We need a cover for the joint where a robot's hand is screwed to its wrist reducer. It must centre the hand's cheek on the reducer and take the heads of the screws.

Take the cheek's outer face as datum. The cheek is cast aluminium, 25 mm thick, with a 60 H7 bore. Right behind it the reducer's output has a 60 mm recess, 6 mm deep, and sixteen M8 threads on a 114 mm circle, the first at 11.25°. The screws are class 12.9, tightened to about 32 kN each. The joint passes 2,000 N m at peak.

A gauge's counterbore comes within 72 mm of the axis, so stay inside that radius. The cover is exposed to splashed water and weld spatter. Volume is 400 a year, one per robot.

An M8 head bears on π/4 × (13² − 9²) = 69 mm². At 32 kN that is 464 MPa, which would crush cast aluminium. The cover is therefore C45 steel, with a 6 mm flange that spreads the load over the cheek. Its 134 mm diameter reaches past the screw heads and stays 5 mm inside the gauge's counterbore.

A 59.94 mm spigot runs 30 mm deep: through the 25 mm cheek and 5 mm into the reducer's recess, 1 mm short of its floor. One diameter thus centres both pieces.

The torque passes by friction under the cheek: 16 × 32 kN × 0.12 × 0.057 m = 3.5 kN m, against a peak of 2.0. The sixteen 9 mm holes need no close fit.

The piece is round, so it is turned, then drilled on the mill. It is painted, with the fitting faces masked.

The part in FreeCAD (millimetres):

```python
"""A5 cover."""

import math
import FreeCAD as App
import Part
from FreeCAD import Vector

LEAD = 0.5
PLAY = 0.06
CLEAR = {3: 3.4, 4: 4.5, 5: 5.5, 6: 6.6, 8: 9, 10: 11, 12: 13.5, 16: 17.5}


def polar(r, angle):
    return r * math.cos(math.radians(angle)), r * math.sin(math.radians(angle))


def circle(r, count, start=0):
    return [polar(r, start + 360 * k / count) for k in range(count)]


A5_OUT_Y = 120
FAR_CHEEK_Y = A5_OUT_Y + 25
A5_COVER_D = 134
A5_COVER_PILOT = 60

# centres the cheek on the carrier and spreads the screws' load on its aluminium
start, end = A5_OUT_Y - FAR_CHEEK_Y - 5, 6
pilot, rim = (A5_COVER_PILOT - PLAY) / 2, A5_COVER_D / 2

# the outer contour as (radius, z), with a lead-in on each edge that stands proud
contour = [
    (0, start),
    (pilot - LEAD, start),
    (pilot, start + LEAD),
    (pilot, 0),
    (rim - LEAD, 0),
    (rim, LEAD),
    (rim, end - LEAD),
    (rim - LEAD, end),
    (0, end),
]
profile = Part.makePolygon([Vector(r, 0, z) for r, z in contour + contour[:1]])
piece = Part.Face(profile).revolve(Vector(0, 0, 0), Vector(0, 0, 1), 360)

screws = [Part.makeCylinder(CLEAR[8] / 2, 7 + LEAD, Vector(x, y, end - 7)) for x, y in circle(57, 16, 11.25)]
piece = piece.cut(screws)

result = piece
Part.show(result)
```
